This part joins a linear actuator to its rear pin outdoors, carries 900 N of push and pull, and must fit in two positions a quarter turn apart; 50,000 a year. Forward from the pin's centre, a 6 mm tongue reaches 10 mm; an O-ring of 21.5 x 2 mm seals at about 16 mm in a 25.1 mm housing bore; the metal frame has a 22 mm bore from 17.8 to 20.8 mm, then a 26.15 mm square pocket with 6.6 mm corner radii up to 24.6 mm, then a 32 mm bore in which a ball bearing begins at 25 mm, with a fixed outer ring of 32 mm and a turning inner ring 18.4 mm across. The screw's end turns inside this part, 16 mm across back to 23 mm and slimmer back to 17 mm, and the pin runs in two bushes with 12.38 mm shanks, whose 12.7 mm barbs catch 5.65 mm to either side of the axis.

Push should go straight from the bearing's outer ring into this part, and pull from the frame's pocket floor. A 26 mm square head, 4.2 mm thick, does both and sets the eye at 0 or 90 degrees. Its front face is relieved inside 22.8 mm, so it never touches the turning inner ring.

A 17 mm hollow reaches back to 16 mm and clears the screw's end by 1 mm. The neck round it is 21.96 mm across and squeezes the O-ring by about a fifth.

The eye is 20 mm across. Its 6.1 mm slot ends 12 mm ahead of the pin, which leaves a 4 mm floor before the hollow. The 12.3 mm hole has grooves for the barbs. Beside it, 38 mm² of steel is left: 900 / 38 = 24 MPa.

Stainless steel 304 suits the weather. Cold forming makes head and hollow with little waste; neck and head faces are then turned, and the fork is milled.

CAD program (FreeCAD, mm):

```python
"""Rear mount. The rear eye. Its square head takes push straight from the bearing's outer ring, and pull from the floor of the gear frame."""

import FreeCAD as App
import Part
from FreeCAD import Vector

BACK_Z = 14
ROD_D = 20
EYE_NOSE, EYE_CHAMFER, EYE_SLOT, EYE_THROAT, EYE_HOLE = 12, 4, 6.1, 12, 12.3
BARB_GROOVE_D = 12.9
BARB_GROOVE_X = 4.4
BARB_GROOVE_W = 1.5
BEARING_Z = 25
NECK_D = 22
NECK_PLAY = 0.04
NECK_CONE = 1.7
SQUARE = 26
SQUARE_R = 6.5
SQUARE_Z = 20.8
HOLLOW_D, HOLLOW_Z, RING_RELIEF = 17, 16, 0.4


def profile(*points):
    """The half section (radius, z) of a round piece."""
    corners = [Vector(x, 0, z) for x, z in points]
    return Part.Face(Part.makePolygon(corners + corners[:1]))


def fork_cuts(pin_z, way):
    """Slot, pin hole and the grooves for the bushes' barbs, in an eye whose nose points this way along Z."""
    length = ROD_D + 2
    along_x = Vector(1, 0, 0)
    slot_z = pin_z + way * (ROD_D - EYE_THROAT)
    slot = Part.makeBox(EYE_SLOT, length, 2 * ROD_D, Vector(-EYE_SLOT / 2, -length / 2, slot_z - ROD_D))
    hole = Part.makeCylinder(EYE_HOLE / 2, length, Vector(-length / 2, 0, pin_z), along_x)
    grooves = [Part.makeCylinder(BARB_GROOVE_D / 2, BARB_GROOVE_W, Vector(x, 0, pin_z), along_x)
               for x in (-BARB_GROOVE_X - BARB_GROOVE_W, BARB_GROOVE_X)]
    return slot.multiFuse([hole] + grooves)


r, neck, hollow, relief = ROD_D / 2, (NECK_D - NECK_PLAY) / 2, HOLLOW_D / 2, BEARING_Z - RING_RELIEF
origin, axis = Vector(0, 0, 0), Vector(0, 0, 1)

mount = profile((0, -EYE_NOSE), (r - EYE_CHAMFER, -EYE_NOSE), (r, EYE_CHAMFER - EYE_NOSE), (r, BACK_Z - NECK_CONE), (neck, BACK_Z),
                (neck, SQUARE_Z), (0, SQUARE_Z)).revolve(origin, axis, 360)

head = Part.makeBox(SQUARE, SQUARE, BEARING_Z - SQUARE_Z, Vector(-SQUARE / 2, -SQUARE / 2, SQUARE_Z))
head = head.makeFillet(SQUARE_R, [e for e in head.Edges if e.BoundBox.ZLength > 1])
mount = mount.fuse(head).removeSplitter()

bore = profile((0, HOLLOW_Z), (hollow - 1, HOLLOW_Z), (hollow, HOLLOW_Z + 1), (hollow, relief), (NECK_D / 2, relief),
               (NECK_D / 2 + RING_RELIEF, BEARING_Z), (0, BEARING_Z)).revolve(origin, axis, 360)
mount = mount.cut(bore)
mount = mount.cut(fork_cuts(0, -1))

result = mount.removeSplitter()
Part.show(result)
```
